- A robot's wheel that is also the housing of its hub motor.
- Datum: tyre's middle plane and the axle's line; z outward.
- Tyre: 3.00-14 with inner tube. Rim 14 × 2.15 to ISO 4249-3: bead seat 357.1 mm, 55 mm between flanges 14 mm high, valve hole 8.3 mm. A 16 mm pump chuck must reach the valve.
- Rotor ring: 180 mm outside, 51 mm long, centred on z = 0, bonded in from the inner side.
- Motor covers seat at z = ±30 mm; spigots 180 mm inside, 176 mm outside; each has eight 5.5 mm holes on a 194 mm circle and a 2 mm O-ring.
- Loads: 1,410 N radial, 750 N sideways at the tyre, 164 N m of braking through the inner cover.
- Up to 306 rpm, in water and mud.
- 120 a year.

Rim, spokes and motor shell in one piece keep rotor and tyre true to each other and leave no joint to leak. At 120 a year a sand casting in A356 needs only a pattern, plus a ring core for the rim's bed. Bead seats and motor bore are then milled.

The parting lies in the tyre's middle plane, so the spokes, the shell's outside and the rim's inside lean away from it. The 16 spokes are 20 mm wide and thin from 7.5 to 6 mm toward their edges. They are curved, sweeping 10° from shell to rim, which they meet at 46° to the radius. Cut off square, their ends would reach 168.2 mm radius and leave 16 sharp ridges, 0.2 mm high, in the rim's 168 mm well, under the inner tube. They are therefore trimmed to 167 mm radius, inside the rim's metal. Braking puts 93 N on each, about 16 MPa.

The shell is 220 mm outside and leaves 20 mm of wall round the rotor, enough for M5 threads at 97 mm radius. The outer cover's smaller spigot leaves a 2 mm ledge, and the rotor ring stops against it. A shallow recess at each mouth takes the O-ring.

The valve hole lies between two spokes, with room for the chuck.

The part in CadQuery (millimetres):

```python
"""Wheel. The magnet ring goes in from the inner side, and stops on a ledge. Each cover's O-ring lies in a recess round the bore."""

import math
import cadquery as cq


def sin(degrees):
    return math.sin(math.radians(degrees))


def cos(degrees):
    return math.cos(math.radians(degrees))


def polar(radius, degrees):
    return radius * cos(degrees), radius * sin(degrees)


PITCH = {3: 0.5, 4: 0.7, 5: 0.8, 6: 1, 8: 1.25, 12: 1.75, 16: 2}
BEAD_R, BEAD_HALF, WELL_R, RIM_HALF = 357.1 / 2, 55 / 2, 168, 32  # rim 14 x 2.15 for a tube, with cylindrical bead seats, ISO 4249-3
RIM_R = BEAD_R + 14
SPOKES = 16
SPOKE_SWEEP = 10
SHELL_R = 110
SHELL_BORE_R = 90
SHELL_HALF = 30
COVER_SCREW_R = 97
COVER_SCREWS = 8
ROTOR_HALF = 25.5
LEDGE_R = 88
O_RING_RECESS = (2.6, 1.5)
LEAD_IN = 0.3


def turn(outline):
    """Revolves an outline of (radius, z) about the z axis."""
    return cq.Workplane("XZ").polyline(outline).close().revolve(360, (0, 0, 0), (0, 1, 0))


def tap(body, d, side, depth):
    """Blind tapped holes for a cover's screws, with the core hole three pitches deeper."""
    for diameter, length in ((d, depth), (d - PITCH[d], depth + 3 * PITCH[d])):
        holes = (
            cq.Workplane("XY", origin=(0, 0, side * SHELL_HALF))
            .polarArray(COVER_SCREW_R, 0, 360, COVER_SCREWS)
            .circle(diameter / 2)
            .extrude(-side * length)
        )
        body = body.cut(holes)
    return body


def spoke():
    """A curved blade whose flanks lean in from the mould's parting."""
    path = (
        cq.Workplane("XY")
        .moveTo(*polar(SHELL_R - 3, 0))
        .threePointArc(polar(139, -0.3 * SPOKE_SWEEP), polar(WELL_R - 2.5, -SPOKE_SWEEP))
    )
    arc = path.val()
    blade = (
        cq.Workplane(cq.Plane(origin=arc.startPoint(), xDir=(0, 0, 1), normal=arc.tangentAt(0)))
        .polyline([(-10, -3), (0, -3.75), (10, -3), (10, 3), (0, 3.75), (-10, 3)])
        .close()
        .sweep(path)
    )
    # keeps its slanting end out of the rim's well
    return blade.intersect(cq.Workplane("XY").circle(WELL_R - 1).extrude(RIM_HALF, both=True))


RIM_INSIDE = [(WELL_R - 6, 0), (WELL_R - 5, 11), (BEAD_R - 6, 20), (BEAD_R - 4, RIM_HALF - 2), (BEAD_R - 2, RIM_HALF), (RIM_R - 2, RIM_HALF), (RIM_R, RIM_HALF - 2)]
RIM_BED = [(RIM_R, BEAD_HALF), (BEAD_R, BEAD_HALF), (BEAD_R, 15), (WELL_R, 7)]
VALVE_ANGLE, VALVE_D = 9, 8.3  # between two spokes, with room for a pump's chuck

rim = RIM_INSIDE + RIM_BED
rim += [(r, -z) for r, z in rim[::-1] if z]

recess_width, recess_depth = O_RING_RECESS
seat = SHELL_HALF - recess_depth
shell = [
    (SHELL_R, 0),
    (SHELL_R - 1, SHELL_HALF),
    (LEDGE_R + recess_width, SHELL_HALF),
    (LEDGE_R + recess_width, seat),
    (LEDGE_R + LEAD_IN, seat),
    (LEDGE_R, seat - LEAD_IN),
    (LEDGE_R, ROTOR_HALF),
    (SHELL_BORE_R, ROTOR_HALF),
    (SHELL_BORE_R, -seat + LEAD_IN),
    (SHELL_BORE_R + LEAD_IN, -seat),
    (SHELL_BORE_R + recess_width, -seat),
    (SHELL_BORE_R + recess_width, -SHELL_HALF),
    (SHELL_R - 1, -SHELL_HALF),
]

# Rim, spokes and motor shell
wheel = turn(rim).union(turn(shell))
blade = spoke()
for k in range(SPOKES):
    wheel = wheel.union(blade.rotate((0, 0, 0), (0, 0, 1), 360 * k / SPOKES))

for side in (-1, 1):
    wheel = tap(wheel, 5, side, 13)

valve_hole = (
    cq.Workplane(cq.Plane(origin=(*polar(WELL_R + 1, VALVE_ANGLE), 0), xDir=(0, 0, 1), normal=(*polar(-1, VALVE_ANGLE), 0)))
    .circle(VALVE_D / 2)
    .extrude(8)
)
wheel = wheel.cut(valve_hole)

result = wheel
```
